A counter's end panel hangs down beside a steel frame, and its foot needs holding. Datum: the panel's inner face is x = 0, and the top of the frame's lowest member is z = 0.

The member is a 40 mm square tube from x = 18 to 58, drilled for a 4.2 tapping screw at x = 38. The panel is a 12 mm laminate slab that ends at z = −44. It has a blind pilot hole for the same screw at z = 22.

The panel is bonded to the counter before it meets the frame, so it can land 3 mm off in height or in its gap. Sun then moves it by about 1 mm more. The bracket mustn't carry the counter's weight; it only keeps the foot from swinging when somebody knocks it. The place is damp and never cleaned. Each island has four, so 1,200 a year.

The bracket has to hold the panel without fixing its height or its gap. That asks for slots in both directions.

It is an angle of 1.5 mm stainless 304, 40 mm wide, laser cut, bent once and passivated. Stainless needs no coating that screws could scratch through in a damp corner. The foot is 58 mm long, so it bridges the 18 mm gap and lies across the whole member. The upright is 37 mm high, 15 above the panel's screw.

Both slots are 5 mm wide and 13 long. The one in the foot runs toward the panel and takes up the gap; the one in the upright is vertical and takes up height. A 4.2 mm screw can move 4.4 mm either way, which covers the 3 mm of error and 1 mm of growth. The counter's weight can't settle on the bracket, as the panel slides in its slot first.

CAD program (FreeCAD, mm):

```python
"""Leg bracket."""

import math

import FreeCAD as App
import Part
from FreeCAD import Vector

PLATE = 1.5
STAND_OFF = 18
BRACKET_W = 40
BRACKET_UP = 22
BRACKET_FLOAT = 8
TUBE = 40
FLANGE = 15
HOLD_SLOT = (9, 5)

length = STAND_OFF + TUBE
height = BRACKET_UP + FLANGE

# Both bend radii share one centre, at (bend, bend) in the XZ profile
bend = 2 * PLATE
outer_mid = bend - bend * math.sqrt(0.5)
inner_mid = bend - PLATE * math.sqrt(0.5)


def point(x, z):
    return Vector(x, -BRACKET_W / 2, z)


profile = Part.Wire([
    Part.LineSegment(point(0, height), point(0, bend)).toShape(),
    Part.Arc(point(0, bend), point(outer_mid, outer_mid), point(bend, 0)).toShape(),
    Part.LineSegment(point(bend, 0), point(length, 0)).toShape(),
    Part.LineSegment(point(length, 0), point(length, PLATE)).toShape(),
    Part.LineSegment(point(length, PLATE), point(bend, PLATE)).toShape(),
    Part.Arc(point(bend, PLATE), point(inner_mid, inner_mid), point(PLATE, bend)).toShape(),
    Part.LineSegment(point(PLATE, bend), point(PLATE, height)).toShape(),
    Part.LineSegment(point(PLATE, height), point(0, height)).toShape(),
])
bracket = Part.Face(profile).extrude(Vector(0, BRACKET_W, 0))


def make_slot(center, along, normal):
    """Slot through the plate, its length running in the direction along."""
    radius = HOLD_SLOT[1] / 2
    reach = along * (slot_length / 2 - radius)
    tip = along * (slot_length / 2)
    side = normal.cross(along) * radius
    a = center - reach - side
    b = center + reach - side
    c = center + reach + side
    d = center - reach + side
    wire = Part.Wire([
        Part.LineSegment(a, b).toShape(),
        Part.Arc(b, center + tip, c).toShape(),
        Part.LineSegment(c, d).toShape(),
        Part.Arc(d, center - tip, a).toShape(),
    ])
    return Part.Face(wire).extrude(normal * PLATE)


slot_length = BRACKET_FLOAT + HOLD_SLOT[1]
floor_slot = make_slot(Vector(STAND_OFF + TUBE / 2, 0, 0), Vector(1, 0, 0), Vector(0, 0, 1))
wall_slot = make_slot(Vector(0, 0, BRACKET_UP), Vector(0, 0, 1), Vector(1, 0, 0))

result = bracket.cut(floor_slot).cut(wall_slot)
Part.show(result)
```
